This part holds a 12 kg transformer core on a cabinet's vertical mounting plate. Measured from the core's centre, the plate has four M6 screws at ±61 mm across and ±65 mm along; the core's underside is flat to ±72 mm across, with 3 mm radii outside that, and reaches ±45 mm along. The centre of mass is about 70 mm from the plate, the part may cover 170 x 175 mm of it, and it is itself earthed through the core. The cabinet is dry, and 10,000 are needed a year.

The foot has to join a welded steel core to four screws that lie 20 mm beyond it. I stamp it from 2 mm galvanised DX51D in a progressive die, one thickness throughout.

A raised deck carries the core, and two soles, 150 x 21 mm, lie on the plate 4 mm lower. Beside the core the deck widens to 146 mm, so a 1 mm lip shows under each of the core's rounded edges and takes the weld. The zinc is ground off there.

The slots are 7 x 12 mm, long in the 130 mm direction, and start nearly 4 mm clear of the bend. The weight's moment, 118 N x 70 mm, pulls 64 N on the upper pair of screws. Over a 20 mm lever and a 140 mm wide section that is 14 MPa, so 2 mm is ample.

CAD program (OpenSCAD, mm):

```openscad
// Foot.

$fn = 96;

FOOT_W = 150;
FOOT_D = 155;
FOOT_H = 6;
FOOT_T = 2;
FOOT_R = 2;
DECK_W = 140;
DECK_D = 100;
SOLE_D = 21;
LIP_W = 146;  // weld lips under the core's corners
SLOT_W = 7;
SLOT_L = 12;
SLOT_PITCH = [122, 130];
STACK = 90;
eps = 0.01;

deck = FOOT_H - FOOT_T / 2;
sole = FOOT_T / 2;
// the ends run past the outline, which trims them
half = [
    [DECK_D / 2, deck],
    [DECK_D / 2 + deck - sole, sole],
    [FOOT_D / 2 + eps, sole]
];
FOOT_LINE = concat([for (i = [2:-1:0]) [-half[i][0], half[i][1]]], half);

function heading(a, b) = atan2(b[1] - a[1], b[0] - a[0]);
function normal(a) = [-sin(a), cos(a)];

// Points of one bend, at a distance d to the left of the middle line.
function bend(p, a0, a1, radius, d, steps = 12) =
    let (
        s = sign(a1 - a0),
        centre = p + s * radius / cos((a1 - a0) / 2) * normal((a0 + a1) / 2)
    )
    [for (i = [0:steps]) centre + (d - s * radius) * normal(a0 + (a1 - a0) * i / steps)];

// One side of the strip, from end to end.
function side(line, radius, d) =
    let (n = len(line) - 1)
    concat(
        [line[0] + d * normal(heading(line[0], line[1]))],
        [for (i = [1:n - 1])
            each bend(line[i], heading(line[i - 1], line[i]),
                      heading(line[i], line[i + 1]), radius, d)],
        [line[n] + d * normal(heading(line[n - 1], line[n]))]
    );

// Section of a strip that is bent along its middle line.
module strip_section(line, thickness, radius) {
    upper = side(line, radius + thickness / 2, thickness / 2);
    lower = side(line, radius + thickness / 2, -thickness / 2);
    polygon(concat(upper, [for (i = [len(lower) - 1:-1:0]) lower[i]]));
}

module rounded_rectangle(w, d, r) {
    offset(r = r) square([w - 2 * r, d - 2 * r], center = true);
}

module slot(length, width) {
    hull()
        for (y = [-1, 1])
            translate([0, y * (length - width) / 2]) circle(d = width);
}

module outline() {
    difference() {
        union() {
            square([DECK_W, FOOT_D], center = true);
            square([LIP_W, STACK], center = true);
            for (y = [-1, 1])
                translate([0, y * (FOOT_D - SOLE_D) / 2])
                    rounded_rectangle(FOOT_W, SOLE_D, FOOT_T / 2);
        }
        for (x = [-1, 1], y = [-1, 1])
            translate([x * SLOT_PITCH[0] / 2, y * SLOT_PITCH[1] / 2])
                slot(SLOT_L, SLOT_W);
    }
}

module foot() {
    intersection() {
        rotate([90, 0, 90])
            linear_extrude(height = FOOT_W + 2 * eps, center = true)
                strip_section(FOOT_LINE, FOOT_T, FOOT_R);
        translate([0, 0, -eps])
            linear_extrude(height = FOOT_H + 2 * eps)
                outline();
    }
}

foot();
```
